Two clear guard panes close the ends of a steel tunnel in a filling machine. Each pane is held at two points, and this piece is what it is held to. With four per machine, we need 240 a year.

The tunnel is 82 mm wide and 42 mm high inside, with 4 mm walls. Take its middle as datum. The pane is 4 mm thick and has holes for M4 screws 30 mm either side of the middle, at mid-height. Its inner face must rest 5.5 mm inside the tunnel's end.

Someone may push on the pane's centre with 250 N, shared by both supports. With the pane off, a fitter works through the tunnel with a key, so leave at least 40 mm free between the supports. The screws come out at every setting of the machine. Powder dust and damp wiping are normal.

The screw is 11 mm from the tunnel's side wall and takes half the push, 125 N. A small block welded to that wall does the job. It is S235, like the tunnel, laser-cut from 8 mm plate.

The block is 12 mm wide, with a square end for the weld and a 6 mm radius around the thread. It reaches 17 mm from the wall, which leaves 82 − 34 = 48 mm for the key. In the block at the wall the stress is 125 × 11 / (12 × 8² / 6) = 11 MPa. The weld is the weaker section: two 2 mm fillets, each 8 mm long with a 1.4 mm throat, see 125 × 11 / (2 × 1.4 × 8² / 6) = 46 MPa, still far below the 235 MPa at which S235 yields.

The thickness is there for the thread: an M4 × 10 screw through a 4 mm pane has 6 mm of steel to hold in, enough for repeated removal. Fillets go above and below only, so the pane's seat stays flat. The M4 hole is drilled and tapped in a jig after welding, because weld shrinkage would shift the 60 mm pitch. Then it is painted with the tunnel, with the thread plugged to keep the paint out.

The part in build123d (millimetres):

```python
"""Window lug. About its thread; its square end, toward +x, is welded to the tunnel's wall."""

from build123d import *

TUNNEL_W = 90
TUNNEL_WALL = 4
PANE_PITCH = 60
PANE_LUG_W, PANE_LUG_T, PANE_LUG_REACH = 12, 8, (TUNNEL_W - PANE_PITCH) / 2 - TUNNEL_WALL

with BuildPart() as lug:
    with BuildSketch():
        Circle(PANE_LUG_W / 2)
        Rectangle(PANE_LUG_REACH, PANE_LUG_W, align=(Align.MIN, Align.CENTER))
    extrude(amount=PANE_LUG_T)
    Hole(2)  # M4

result = lug.part
```
